- Job: closes the rear end of a 100 mm air cylinder, carries it on the machine and lets air in.
- Datum: centre of the outer face; depth runs into the cylinder.
- Machine: four M10 threads on an 89 mm square, at least 17 deep; 12 H9 centring.
- Barrel: 113.5 mm square, end face at depth 21.5, bore 100. Its M6 threads lie on 100.5 × 62.5 mm. Each side but the top has two T-slots for proximity switches, 21.3 mm either side of the middle, 6.5 wide behind a 5.2 mouth, with the floor 51.9 from the axis; they run on through the cover.
- Seal to the bore: O-ring 97 × 1.5.
- Piston: a soft ring, 61 to 78 mm across, lands at depth 22.5. A nut and rod tail, within 24 mm across, reach depth 6.8.
- Air: G1/8 on the top side, 10.5 deep and 20 mm off centre; it must reach the piston while the ring is seated.
- Load: 10 bar, 7,854 N.
- Keep the mass well under a solid plate's 0.75 kg.
- 5,000 a year.

A light cover with deep hollows on both faces would be mostly chips if milled, so 5,000 a year are die-cast in A380 and only the fits, threads, joint face, port and screw seats are machined.

Four pockets, 17.5 mm deep, lighten the outside and leave a 5 mm floor. Between them run diagonal ribs, hollow from inside. The central hollow ends 5 mm from the outer face, which clears the rod's tail by 1.8 mm with the buffer squeezed. Under the centring recess 2.4 mm of metal remains.

A 99.9 mm spigot enters the bore by 4 mm. Its groove leaves 1.15 mm for the 1.5 mm cord, a squeeze of 23%.

From the port a 6 mm drilling meets a cast channel. The channel crosses under the landing ring and opens on both sides of it. The sides have 1° of draft, and the port stands on its own flat pad.

CAD program (CadQuery, mm):

```python
"""Rear cover."""

import math
import cadquery as cq

BORE = 100
COVER_W = 114  # at the joint face
COVER_T = 21.5
SHOULDER_Y, SHOULDER_R = 42.5, 30  # the sides curve in from this height, on this radius
CORNER_R = 2
EDGE = 0.3  # broken edges
SLOT_AT = 21.3
SLOT_SIDES = (90, 180, 270)  # from the top
SLOT_W, SLOT_MOUTH = 6.5, 5.2
SLOT_FLOOR, SLOT_LIP = 51.9, 55.2  # from the axis
SLOT_R = 0.6
MOUNT_PITCH = 89
MOUNT_D = 10
RING_D, RING_DEPTH, RING_R = 15.2, 2, 0.5
CENTRING_D, CENTRING_DEPTH = 12, 2.6
SCREW_X, SCREW_Y = 100.5, 62.5
SCREW_CLEAR = 6.6
SCREW_SINK_D, SCREW_SINK, SINK_EDGE = 11, 6.2, 0.2
POCKET_OUT, POCKET_IN, POCKET_DEPTH = 49.8, 27.4, 17.5
POCKET_DRAFT = 4
RIB_W = 13.5
TIP_R, HEEL_R = 6.5, 12  # outer and inner corners of a pocket
FLOOR_R, RIM_OUT_R, RIM_IN_R = 4, 1, 6
PORT_X, PORT_Z = -20, 10.5
PORT_D = 9.73
PORT_DRILL = 8.8
PORT_THREAD_L, PORT_DRILL_L = 8, 13
PASSAGE_D, PASSAGE_L = 6, 20
PAD_TOP, PAD_START = 57.1, 0.5
PAD_W_OUT, PAD_W_IN, PAD_R = 17, 20, 2.5
BOSS_R, BOSS_FOOT_R, BOSS_BLEND = 8.3, 5, 1
DRAFT, CORE_DRAFT, PIN_DRAFT = 1, 2.5, 1.25
STOCK = 0.5  # on machined faces
PARTING = COVER_T + STOCK
FLOOR_Z = 22.5  # the chamber's floor, on which the buffers land
CORE_Z, CORE_R, CORE_FILLET = 5, 23, 1  # hollow behind the central pad
CHANNEL_W, CHANNEL_END, AIR_END = 8, 41.5, 36  # hollow ribs and air channel
AIR_STEP, AIR_STEP_W = (-15, 40.5), 5  # end and width of a shallow step beside the air channel
BOSS_WALL = 4  # metal that the coring leaves round each mounting thread
WELL_W, WELL_X, WELL_Y, WELL_IN = 5, 30.5, 51, 53.7  # a well cores each corner from the joint face; its centres keep within this y, but outside this x and radius
WELL_TAIL = 20  # across from the port it runs on to this x
REAR_PIN, REAR_PIN_D, REAR_PIN_Z = (41, 34), 5, 5.5  # cores the end of each rib from the joint face
TROUGH_AT, TROUGH_L, TROUGH_W, TROUGH_DEPTH = 53, 30, 3.4, 3  # shallow troughs in the joint face, where the side walls meet the floor
ROOT_R = 0.6  # cast inside corners
SPIGOT_D, SPIGOT_ID, SPIGOT_Z = BORE - 0.1, 93, 25.5
GROOVE_W, GROOVE_DEPTH = 2, 1.15  # depth from the sealed face
COVER_GROOVE_Z = 22.6


def corners(width, height):
    return [(sx * width / 2, sy * height / 2) for sx, sy in ((1, 1), (-1, 1), (-1, -1), (1, -1))]


def polar(radius, degrees):
    return radius * math.cos(math.radians(degrees)), radius * math.sin(math.radians(degrees))


def tan(degrees):
    return math.tan(math.radians(degrees))


MOUNTS = corners(MOUNT_PITCH, MOUNT_PITCH)
SCREWS = corners(SCREW_X, SCREW_Y)


def at(points, tool):
    """Copies of a tool at points in the xy plane."""
    return cq.Workplane().pushPoints(points).eachpoint(lambda loc: tool.val().moved(loc))


def turn(body, degrees):
    return body.rotate((0, 0, 0), (0, 0, 1), degrees)


def outline():
    """The square section, with its left and right sides curving in to the corners."""
    half = COVER_W / 2
    top = half - SHOULDER_R + math.sqrt(SHOULDER_R**2 - (half - SHOULDER_Y) ** 2)
    wire = (
        cq.Workplane()
        .moveTo(top, -half)
        .radiusArc((half, -SHOULDER_Y), -SHOULDER_R)
        .lineTo(half, SHOULDER_Y)
        .radiusArc((top, half), -SHOULDER_R)
        .lineTo(-top, half)
        .radiusArc((-half, SHOULDER_Y), -SHOULDER_R)
        .lineTo(-half, -SHOULDER_Y)
        .radiusArc((-top, -half), -SHOULDER_R)
        .close()
        .val()
    )
    return cq.Sketch().face(wire).vertices(">Y or <Y").fillet(CORNER_R).reset()


def slot_section(z, grow=0.0):
    """A T-slot that opens toward +y; grow widens it all round, for draft."""
    side, mouth = SLOT_W / 2 + grow, SLOT_MOUTH / 2 + grow
    floor, lip, top = SLOT_FLOOR - grow, SLOT_LIP + grow, SLOT_LIP + 3
    return (
        cq.Workplane(origin=(0, 0, z))
        .moveTo(mouth, top)
        .lineTo(-mouth, top)
        .lineTo(-mouth, lip)
        .lineTo(-side + SLOT_R, lip)
        .radiusArc((-side, lip - SLOT_R), -SLOT_R)
        .lineTo(-side, floor + SLOT_R)
        .radiusArc((-side + SLOT_R, floor), -SLOT_R)
        .lineTo(side - SLOT_R, floor)
        .radiusArc((side, floor + SLOT_R), -SLOT_R)
        .lineTo(side, lip - SLOT_R)
        .radiusArc((side - SLOT_R, lip), -SLOT_R)
        .lineTo(mouth, lip)
        .close()
        .val()
    )


def turned(*points):
    """A solid of revolution about z through (radius, z) points."""
    return cq.Workplane("XZ").polyline(points).close().revolve(360, (0, 0, 0), (0, 1, 0))


def core_pin(d, root_z, tip_z, tip_r=0.0, draft=CORE_DRAFT):
    """A drafted pin of the die, d across at its root."""
    pin = turned((0, root_z), (d / 2, root_z), (d / 2 - abs(tip_z - root_z) * tan(draft), tip_z), (0, tip_z))
    if tip_r:
        pin = pin.edges("%CIRCLE").edges(cq.selectors.RadiusNthSelector(0)).fillet(tip_r)
    return pin


def bore_cut(d, depth, lead):
    """A hole from the outer face, with a 45 degree lead-in."""
    return turned((0, 0), (d / 2 + lead, 0), (d / 2, lead), (d / 2, depth), (0, depth))


def pocket_section(depth):
    """The kidney outline of the top pocket at a depth below the outer face."""
    draft = math.radians(POCKET_DRAFT)

    def round_over(radius, below):
        run = max(radius * (1 - math.sin(draft)) - below - 0.02, 0)
        rise = radius * math.sin(draft) + run
        return radius * math.cos(draft) + run * math.tan(draft) - math.sqrt(radius**2 - rise**2)

    wall = -depth * math.tan(draft) - round_over(FLOOR_R, POCKET_DEPTH - depth)
    out, inward = wall + round_over(RIM_OUT_R, depth), wall + round_over(RIM_IN_R, depth)
    tip_angle = 45 + math.degrees(math.asin((RIB_W / 2 + TIP_R) / (POCKET_OUT - TIP_R)))
    heel_angle = 45 + math.degrees(math.asin((RIB_W / 2 + HEEL_R) / (POCKET_IN + HEEL_R)))
    tip_r, heel_r, outer_r, inner_r = TIP_R + out, HEEL_R + out, POCKET_OUT + out, POCKET_IN - inward
    tip_x, tip_y = polar(outer_r - tip_r, tip_angle)
    heel_x, heel_y = polar(inner_r + heel_r, heel_angle)
    span_x, span_y = tip_x - heel_x, tip_y - heel_y
    flank = math.atan2(span_y, span_x) - math.acos((heel_r - tip_r) / math.hypot(span_x, span_y))
    flank_x, flank_y = math.cos(flank), math.sin(flank)
    right = [
        polar(inner_r, heel_angle),
        (heel_x + flank_x * heel_r, heel_y + flank_y * heel_r),
        (tip_x + flank_x * tip_r, tip_y + flank_y * tip_r),
        polar(outer_r, tip_angle),
    ]
    ring = right + [(-x, y) for x, y in reversed(right)]
    radii = [-heel_r, 0, -tip_r, -outer_r, -tip_r, 0, -heel_r, inner_r]
    path = cq.Workplane(origin=(0, 0, depth)).moveTo(*ring[0])
    for point, radius in zip(ring[1:] + ring[:1], radii):
        path = path.radiusArc(point, radius) if radius else path.lineTo(*point)
    return path.close().val()


def pocket():
    rim = [RIM_IN_R * (1 - math.cos(math.radians(a))) for a in range(0, 90, 10)]
    floor = [POCKET_DEPTH - FLOOR_R * (1 - math.cos(math.radians(a))) for a in range(90, -1, -15)]
    wall = [rim[-1] + (floor[0] - rim[-1]) * k / 7 for k in range(1, 7)]
    return cq.Workplane(obj=cq.Solid.makeLoft([pocket_section(depth) for depth in rim + wall + floor]))


def port_pocket(hollow):
    """The top pocket, whose floor rises over the air passage."""
    crown = PORT_Z - BOSS_R
    flank = lambda z: (PORT_X + BOSS_R + (z - PORT_Z) * tan(POCKET_DRAFT), z)
    boss = (
        cq.Workplane("XZ")
        .polyline([(-POCKET_OUT, crown), flank(crown), flank(COVER_T), (-POCKET_OUT, COVER_T)])
        .close()
        .extrude(-COVER_W / 2)
        .faces("<Z")
        .edges(">X")
        .fillet(BOSS_R)
    )
    hollow = hollow.cut(boss)
    across = hollow.faces().filter(lambda f: f.geomType() != "BSPLINE" and 0.1 < f.Center().z < POCKET_DEPTH - 0.1)
    sides = [e for f in across.vals() for e in f.Edges()]
    hollow = across.edges().filter(lambda e: sum(e.isSame(other) for other in sides) == 1).fillet(BOSS_BLEND)
    foot = (
        cq.Workplane("XZ")
        .polyline([(PORT_X, PORT_Z), flank(PORT_Z), flank(POCKET_DEPTH), (0, POCKET_DEPTH), (0, COVER_T), (PORT_X, COVER_T)])
        .close()
        .extrude(-COVER_W / 2)
        .edges("|Y")
        .edges(cq.selectors.NearestToPointSelector((flank(POCKET_DEPTH)[0], COVER_W / 4, POCKET_DEPTH)))
        .fillet(BOSS_FOOT_R)
    )
    return hollow.cut(foot)


def core_outline():
    """The central hollow with its four ribs and the air channel, at the chamber's floor."""
    half = CHANNEL_W / 2
    bend = half + CORE_FILLET  # from a rib's axis to the centres of its root fillets
    root = math.sqrt((CORE_R + CORE_FILLET) ** 2 - bend**2)
    rim = CORE_R / (CORE_R + CORE_FILLET)

    def on_rib(angle, along, across):
        c, s = polar(1, angle)
        return along * c - across * s, along * s + across * c

    path = cq.Workplane(origin=(0, 0, FLOOR_Z)).moveTo(*on_rib(-45, root * rim, bend * rim))
    for angle in (45, 135, 225, 315):
        path = path.radiusArc(on_rib(angle, root * rim, -bend * rim), -CORE_R)
        path = path.radiusArc(on_rib(angle, root, -half), CORE_FILLET)
        if angle == 135:  # air channel behind the port
            fillet_x = PORT_X + bend
            tip_x, tip_y = polar(CHANNEL_END, angle)
            side_x, side_y = polar(half, math.degrees(math.atan2(tip_y - AIR_END, tip_x - PORT_X)) - 90)
            path = (
                path.lineTo(*on_rib(angle, bend - math.sqrt(2) * fillet_x, -half))
                .radiusArc((PORT_X + half, math.sqrt(2) * bend - fillet_x), CORE_FILLET)
                .lineTo(PORT_X + half, AIR_END)
                .radiusArc((PORT_X + side_x, AIR_END + side_y), -half)
                .lineTo(tip_x + side_x, tip_y + side_y)
                .radiusArc(on_rib(angle, CHANNEL_END, half), -half)
            )
        else:
            path = path.lineTo(*on_rib(angle, CHANNEL_END, -half)).threePointArc(
                on_rib(angle, CHANNEL_END + half, 0), on_rib(angle, CHANNEL_END, half)
            )
        path = path.lineTo(*on_rib(angle, root, half))
        path = path.radiusArc(on_rib(angle, root * rim, bend * rim), CORE_FILLET)
    return path.close()


def well(end_x):
    """The well beside the corner hole at +x, +y."""
    x = MOUNT_PITCH / 2 - MOUNT_D / 2 - BOSS_WALL - WELL_W / 2
    low = lambda at_x: (at_x, math.sqrt(WELL_IN**2 - at_x**2))
    return (
        cq.Workplane(origin=(0, 0, PARTING))
        .polyline([low(x), (x, WELL_Y), (end_x, WELL_Y), low(WELL_X)])
        .close()
        .offset2D(WELL_W / 2)
        .extrude(CORE_Z - PARTING, taper=CORE_DRAFT)
        .faces("<Z")
        .edges()
        .fillet(CORE_FILLET)
    )


# drafted body, with rings round the corner holes
cover = (
    cq.Workplane(origin=(0, 0, PARTING))
    .placeSketch(outline())
    .extrude(-PARTING, taper=DRAFT)
    .cut(at(MOUNTS, core_pin(RING_D, 0, RING_DEPTH, RING_R, 2 * CORE_DRAFT)))
    .faces("<Z")
    .edges()
    .fillet(EDGE)
)

# sensor slots
slot = cq.Workplane(obj=cq.Solid.makeLoft([slot_section(0, PARTING * tan(DRAFT)), slot_section(PARTING)], True))
for side in SLOT_SIDES:
    for x in (-SLOT_AT, SLOT_AT):
        cover = cover.cut(turn(slot.translate((x, 0, 0)), side))

# port pad
pad = (
    cq.Workplane("XZ", origin=(PORT_X, PAD_TOP, 0))
    .polyline([(-PAD_W_OUT / 2, PAD_START), (PAD_W_OUT / 2, PAD_START), (PAD_W_IN / 2, PARTING), (-PAD_W_IN / 2, PARTING)])
    .close()
    .extrude(2 * STOCK)
    .edges("|Y")
    .edges("<Z")
    .fillet(PAD_R)
)
cover = cover.union(pad)

# chamber floor and spigot, with stock
rise = SPIGOT_Z - FLOOR_Z
spigot_cast = (
    turned(
        (0, COVER_T),
        (SPIGOT_D / 2 + STOCK, COVER_T),
        (SPIGOT_D / 2 + STOCK, SPIGOT_Z),
        (SPIGOT_ID / 2 + rise * tan(2 * CORE_DRAFT), SPIGOT_Z),
        (SPIGOT_ID / 2, FLOOR_Z),
        (0, FLOOR_Z),
    )
    .edges("%CIRCLE")
    .edges(cq.selectors.RadiusNthSelector(0))
    .fillet(ROOT_R)
)
cover = cover.union(spigot_cast)

# pockets
plain_pocket = pocket()
cover = cover.cut(port_pocket(plain_pocket))
for side in SLOT_SIDES:
    cover = cover.cut(turn(plain_pocket, side))

# The hollows that the inner half of the die forms
core = (
    core_outline()
    .extrude(CORE_Z - FLOOR_Z, taper=CORE_DRAFT)
    .faces("<Z")
    .edges()
    .fillet(CORE_FILLET)
)
cover = cover.cut(core)

corner_well = well(WELL_X)
cover = (
    cover.cut(well(WELL_TAIL))
    .cut(corner_well.mirror("YZ"))
    .cut(turn(corner_well, 180))
    .cut(corner_well.mirror("XZ"))
)

step_x, step_y = AIR_STEP[0] - PORT_X, AIR_STEP[1] - AIR_END
step = (
    cq.Workplane(cq.Plane((PORT_X, AIR_END, FLOOR_Z), (step_x, step_y, 0), (0, 0, 1)))
    .slot2D(2 * math.hypot(step_x, step_y) + AIR_STEP_W, AIR_STEP_W)
    .extrude(POCKET_DEPTH - FLOOR_Z, taper=2 * CORE_DRAFT)
    .faces("<Z")
    .edges()
    .fillet(CORE_FILLET)
)
cover = cover.cut(step)

trough = (
    cq.Workplane(origin=(TROUGH_AT, 0, PARTING))
    .slot2D(TROUGH_L, TROUGH_W, 90)
    .extrude(-TROUGH_DEPTH, taper=2 * CORE_DRAFT)
    .faces("<Z")
    .edges()
    .fillet(CORE_FILLET)
)
for side in (0, 90, 180, 270):
    cover = cover.cut(turn(trough, side))

screw_pin = core_pin(SCREW_CLEAR + 2 * (PARTING - SCREW_SINK) * tan(PIN_DRAFT), PARTING, SCREW_SINK - STOCK, draft=PIN_DRAFT)  # cast to size
cover = cover.cut(at(SCREWS, screw_pin))
cover = cover.cut(at(corners(2 * REAR_PIN[0], 2 * REAR_PIN[1]), core_pin(REAR_PIN_D, PARTING, REAR_PIN_Z, CORE_FILLET)))

# corner holes and screw sinks
cover = cover.cut(cq.Workplane().pushPoints(MOUNTS).circle(MOUNT_D / 2).extrude(PARTING))
cover = cover.cut(at(SCREWS, bore_cut(SCREW_SINK_D, SCREW_SINK, SINK_EDGE)))

# joint face, spigot and O-ring groove
spigot, root = SPIGOT_D / 2, BORE / 2 - GROOVE_DEPTH
cover = cover.cut(
    turned(
        (spigot, COVER_T),
        (COVER_W, COVER_T),
        (COVER_W, SPIGOT_Z),
        (spigot - EDGE, SPIGOT_Z),
        (spigot, SPIGOT_Z - EDGE),
        (spigot, COVER_GROOVE_Z + GROOVE_W),
        (root, COVER_GROOVE_Z + GROOVE_W),
        (root, COVER_GROOVE_Z),
        (spigot, COVER_GROOVE_Z),
    )
)

# port
port = (
    cq.Workplane("XY", origin=(PORT_X, PAD_TOP, PORT_Z))
    .polyline(
        [
            (0, 0),
            (PORT_D / 2, 0),
            (PORT_D / 2, -PORT_THREAD_L),
            (PORT_DRILL / 2, -PORT_THREAD_L),
            (PORT_DRILL / 2, -PORT_DRILL_L),
            (PASSAGE_D / 2, -PORT_DRILL_L - (PORT_DRILL - PASSAGE_D) / 2 / tan(70)),
            (PASSAGE_D / 2, -PASSAGE_L),
            (0, -PASSAGE_L - PASSAGE_D / 2 / tan(70)),
        ]
    )
    .close()
    .revolve(360, (0, 0, 0), (0, 1, 0))
)
cover = cover.cut(port)

cover = cover.cut(bore_cut(CENTRING_D, CENTRING_DEPTH, EDGE / 2))

result = cover
```
